An amber beacon of 0.5 kg stands on a 24 mm steel pole with a 2 mm wall, and this part is the pole's foot on a 2 mm steel deck. With the deck's top as datum, the beacon's top is at 343 mm. Two M8 bolts fix the foot, 44 mm either side of the pole's axis. The beacon's cable comes up on that axis through a gland, whose 18 mm hexagon nut and thread stand up to 6 mm above the deck, and runs on inside the pole. The machine shakes over ridges in rain and road salt. One is fitted per machine, so 200 a year.

The pole and the gland want the same spot, so the foot has to bridge the nut. A strip of 3 mm S235, 120 × 36 mm in plan, is bent four times by 45° into a low hat. Its underside stands 12 mm above the deck, 6 mm clear of the gland's thread.

The flat top carries the pole, which is welded on. A 20 mm hole matches the pole's bore, so the cable meets no step. The feet lie flat on the deck with a 9 mm hole each for the M8 bolts, and the corners are rounded to 3 mm.

Laser and press brake need no special tool. Strap and pole are zinc-plated together after welding, which also protects the inside of the pole's foot.

The part in build123d (millimetres):

```python
"""Beacon strap."""

from build123d import *

THIN_WALL = 2
STRAP_L = 120
STRAP_W = 36
STRAP_T = 3
STRAP_H = 15
STRAP_TOP = 38
STRAP_BOLT_X = 44
POLE_D = 24
CLEAR = {3: 3.2, 4: 4.5, 6: 6.6, 8: 9, 10: 11}  # ISO 273 clearance holes
UP = (Align.CENTER, Align.CENTER, Align.MIN)


def beside(points, gap):
    """The open line that runs gap to the left of the given one."""
    ways = [(Vector(b) - Vector(a)).normalized().rotate(Axis.Z, 90) for a, b in zip(points, points[1:])]
    return [Vector(p) + (a + b) * (gap / (1 + a.dot(b))) for p, a, b in zip(points, ways[:1] + ways, ways + ways[-1:])]


def folded(points, thick, radius, plane):
    """Section of a folded sheet: points run along one face, the metal lies to their left, radius is inside each bend."""
    face, back = [Vector(p) for p in points], beside(points, thick)
    with BuildSketch(plane) as section:
        Polygon(*reversed(back), *face, align=None)
        for a, b, c, other in zip(face, face[1:], face[2:], back[1:]):
            outer, inner = (b, other) if (b - a).cross(c - b).Z > 0 else (other, b)
            fillet(section.vertices().sort_by_distance(outer)[0], radius + thick)
            fillet(section.vertices().sort_by_distance(inner)[0], radius)
    return section.sketch


rise = STRAP_H - STRAP_T
half = [(STRAP_TOP / 2 - 2, rise), (STRAP_TOP / 2 - 2 + rise, 0), (STRAP_L / 2, 0)]
with BuildPart() as strap:
    extrude(folded([(-x, z) for x, z in reversed(half)] + half, STRAP_T, STRAP_T, Plane.XZ), STRAP_W / 2, both=True)
    fillet(strap.edges().filter_by(Axis.Z), 3)
    Cylinder(POLE_D / 2 - THIN_WALL, STRAP_H, align=UP, mode=Mode.SUBTRACT)  # for the beacon's lead
    with GridLocations(2 * STRAP_BOLT_X, 0, 2, 1):
        Cylinder(CLEAR[8] / 2, STRAP_T, align=UP, mode=Mode.SUBTRACT)

result = strap.part
```
